Each end of the robot has a small control panel, and this is its visible surround. Depths are from the steel bracket behind it, outward; heights are from the ground.

The shell's opening is 144 mm wide and runs from the bumper's top at 70 up to 130, with 27 mm corners. The shell's face is bowed at R1700; at the middle it is 32 mm out at height 70 and leans in by 1.3 mm up to 130. The buttons are fixed to the bracket at height 104, 42 mm either side of centre: on the right, seen from outside, an emergency stop with a 36 mm head and a collar 20 mm deep, and on the left a smaller one with a 30 mm collar. Between them a 38 x 20 mm window must stay open. The bracket has 3.4 mm holes 17 mm above and below centre for 2.9 mm self-tapping screws from behind, which reach 8 mm past its face. A hand must reach the stop easily. 400 a year.

The part has a bowed front, a flat back and a deep recess. At 400 a year I print it in PA12 and paint it, which needs no mould. ISO 13850 asks for yellow behind an emergency stop, which dark grey all over would miss, so the recess floor is yellow from the window to the right-hand rim and the rest is dark grey. The yellow takes in the blend at the floor's edge, for above the stop's opening only 1 mm of the floor is flat; with the blend it is 3 mm. The yellow goes on first and is masked while the grey is sprayed.

It fills the opening with a gap of 1 mm at the sides and top and 0.3 mm above the bumper, and its front follows the bow but stands upright, 2 mm behind the shell at the bottom and 0.7 mm at the top, so it never stands proud. The recess floor lies 20 mm out, level with the stop's collar, so the whole head stands free for the hand. A 2.5 mm rim frames the recess at the top and sides; the bottom is open. The floor's edge is blended at 2 mm.

The button openings are 39 and 33 mm, 1.5 mm clear all round, so the buttons load the bracket and never the plastic. Two 2.3 mm pilot holes, 8.6 mm deep, take self-tapping screws from behind and leave the front plain.

The model, in CadQuery:

```python
"""Panel. The origin is on the ground under the robot's middle; the bracket's face is y = -428, and -y points outward."""

import cadquery as cq

LENGTH, CORNER_R, BOW_R = 920, 100, 1700
SKIRT_TOP = 70
PANEL_W = 142
PANEL_TOP = 129
PANEL_R = 26
PANEL_BACK = 2
PANEL_RIM, PANEL_RECESS, PANEL_BLEND = 2.5, 12, 2
BUTTON_X = 42
BUTTON_Z = 104
STOP_D = 36
RESET_D = 30
WINDOW = (38, 20)
PANEL_SCREWS = [(0, 17), (0, -17)]
TAPPING_PILOT = 2.3
BRACKET_Y = -428

PANEL_PLANE = cq.Plane.named("XZ", origin=(0, BRACKET_Y, BUTTON_Z))


def panel_outline(gap):
    return (
        cq.Sketch()
        .push([(0, SKIRT_TOP - BUTTON_Z)])
        .rect(PANEL_W + 2 * gap, 2 * (PANEL_TOP - SKIRT_TOP + gap))
        .reset()
        .vertices()
        .fillet(PANEL_R + gap)
    )


# the body's bowed end, set back
bow = (
    cq.Workplane("XY", origin=(0, BOW_R - LENGTH / 2, SKIRT_TOP + 0.3))
    .circle(BOW_R - PANEL_BACK)
    .extrude(PANEL_TOP)
)

# floor and blend are painted yellow from x = 19 to the rim beside the stop
recess = (
    cq.Workplane(PANEL_PLANE)
    .workplane(offset=LENGTH / 2 + BRACKET_Y - PANEL_RECESS)
    .placeSketch(panel_outline(-PANEL_RIM))
    .extrude(PANEL_RECESS)
    .faces(">Y")
    .edges()
    .fillet(PANEL_BLEND)
)

window = cq.Workplane(PANEL_PLANE).rect(*WINDOW).extrude(CORNER_R).edges("|Y").fillet(1)
stop = cq.Workplane(PANEL_PLANE).center(BUTTON_X, 0).circle(STOP_D / 2 + 1.5).extrude(CORNER_R)
reset = cq.Workplane(PANEL_PLANE).center(-BUTTON_X, 0).circle(RESET_D / 2 + 1.5).extrude(CORNER_R)
screws = cq.Workplane(PANEL_PLANE).pushPoints(PANEL_SCREWS).circle(TAPPING_PILOT / 2).extrude(8.6)

panel = (
    cq.Workplane(PANEL_PLANE)
    .placeSketch(panel_outline(0))
    .extrude(CORNER_R)
    .intersect(bow)
    .cut(recess)
    .cut(window)
    .cut(stop)
    .cut(reset)
    .cut(screws)
)

result = panel
```
